The welded pedestal of a palletizing robot has a post at each corner and one in the middle of each side. This part joins two neighbouring corner posts, once at the foot and once under the top plate.
- Corner posts: 88.9 mm square, turned 45° to the sides, centres 212.1 mm from the pedestal's axis in both directions.
- Outer face: 275 mm from the axis, flush with the posts' outer corners.
- The middle post, 127 mm wide and 50.8 mm deep, is welded to it halfway along.
- Worst load: when the robot hits its end stop, the middle post puts a 2.2 kN m moment into it, in the plane of that side.
- Dusty indoor air.
- 960 a year.

The moment from the middle post splits to both sides, so the rail bends with 1.1 kN m and wants its depth upright. Stock tube of 114.3 x 50.8 x 3.2 mm in S235 has a section modulus of 27,600 mm³, which makes 40 MPa. Its 50.8 mm width matches the middle post, so the two meet face to face.

The corner posts stand at 45°, so both ends are mitred at 45° on the saw and lie flat against a post's side. That leaves 424 mm on the outer face and 323 mm on the inner one. Sawing is the whole shaping, with no coping or fitting by hand.

Welding closes both ends, and trapped air would blow through the last seam. A 5 mm vent in the middle of the inner face lets it out, where nobody sees it.

The part in build123d (millimetres):

```python
"""Pedestal rail, drawn about its own middle: z runs along it, y is upright, and +x looks outward. The pedestal's axis is 249.6 away, on the -x side."""

import math
from functools import cache
from build123d import *

def cos(degrees):
    return math.cos(math.radians(degrees))


def sin(degrees):
    return math.sin(math.radians(degrees))


def tan(degrees):
    return math.tan(math.radians(degrees))


def heading(a, b):
    return math.degrees(math.atan2(b[1] - a[1], b[0] - a[0]))


def toward(point, length, angle):
    return (point[0] + length * cos(angle), point[1] + length * sin(angle))


VENT = 5  # in each tube that welding closes
TUBE_WALL = 3.175
PEDESTAL = 550
POST = 88.9
RAIL_H = 114.3
RAIL_W = 50.8
CORNER_CUT = POST / math.sqrt(2)
POST_AT = PEDESTAL / 2 - CORNER_CUT
X, Y, Z = Vector(1, 0, 0), Vector(0, 1, 0), Vector(0, 0, 1)


def frame(origin, x=X, z=Z):
    return Location(Plane(origin=origin, x_dir=x, z_dir=z))


def spots(points, face, at):
    """Places on the face that looks along "+z", "-x" and so on, with their z out of it. Points are its other two coordinates."""
    k = "xyz".index(face[1])
    out = (X, Y, Z)[k] * (1 if face[0] == "+" else -1)
    return [frame((*p[:k], at, *p[k:]), Y if k == 0 else X, out) for p in points]


def outline(corners):
    """A face with straight sides; a third number rounds that corner."""
    ends, edges = [], []
    for a, b, c in zip(corners[-1:] + corners[:-1], corners, corners[1:] + corners[:1]):
        at, radius = Vector(b[:2]), b[2] if len(b) > 2 else 0
        back, on = (Vector(a[:2]) - at).normalized(), (Vector(c[:2]) - at).normalized()
        half = back.get_angle(on) / 2
        ends.append((at + back * radius / tan(half), at + (back + on).normalized() * radius * (1 / sin(half) - 1), at + on * radius / tan(half)) if radius else (at, at))
    for this, following in zip(ends, ends[1:] + ends[:1]):
        if len(this) == 3:
            edges.append(Edge.make_three_point_arc(*this))
        if (following[0] - this[-1]).length > 1e-6:
            edges.append(Edge.make_line(this[-1], following[0]))
    face = Face(Wire(edges))
    return face if face.normal_at().Z > 0 else -face


def oblong(x0, x1, y0, y1, radius=0):
    return outline([(x0, y0, radius), (x1, y0, radius), (x1, y1, radius), (x0, y1, radius)])


def half_section(corners):
    """The half section (radius, z) of a turned piece; a third number chamfers that corner."""
    points = []
    for a, b, c in zip(corners[-1:] + corners[:-1], corners, corners[1:] + corners[:1]):
        points += [toward(b, b[2], heading(b, other)) for other in (a, c)] if len(b) > 2 else [b]
    return Face(Wire.make_polygon([(r, 0, z) for r, z in points]))


def cutter(*corners):
    return Solid.revolve(half_section([(0, 0), *corners, (0, corners[-1][1])] if corners[-1][0] else [(0, 0), *corners]), 360, Axis.Z)


@cache
def drilled(d, depth):
    return cutter((d / 2, 0), (d / 2, -depth))


def holes(tool, points, face, at):
    with Locations(*spots(points, face, at)):
        add(tool, mode=Mode.SUBTRACT)


def tube_section(w, h, wall):
    return oblong(-w / 2, w / 2, -h / 2, h / 2, 2 * wall) - oblong(wall - w / 2, w / 2 - wall, wall - h / 2, h / 2 - wall, wall)


def mitre(half):
    """Cuts both ends of a tube along z at 45 degrees; it stays longest on its +x side."""
    for end in (1, -1):
        split(bisect_by=Plane(origin=(0, 0, end * half), z_dir=(1, 0, -end)), keep=Keep.TOP)


with BuildPart() as rail:
    extrude(tube_section(RAIL_W, RAIL_H, TUBE_WALL), POST_AT + 1, both=True)
    mitre(POST_AT - RAIL_W / 2)
    holes(drilled(VENT, TUBE_WALL), [(0, 0)], "-x", -RAIL_W / 2)

result = rail.part
```
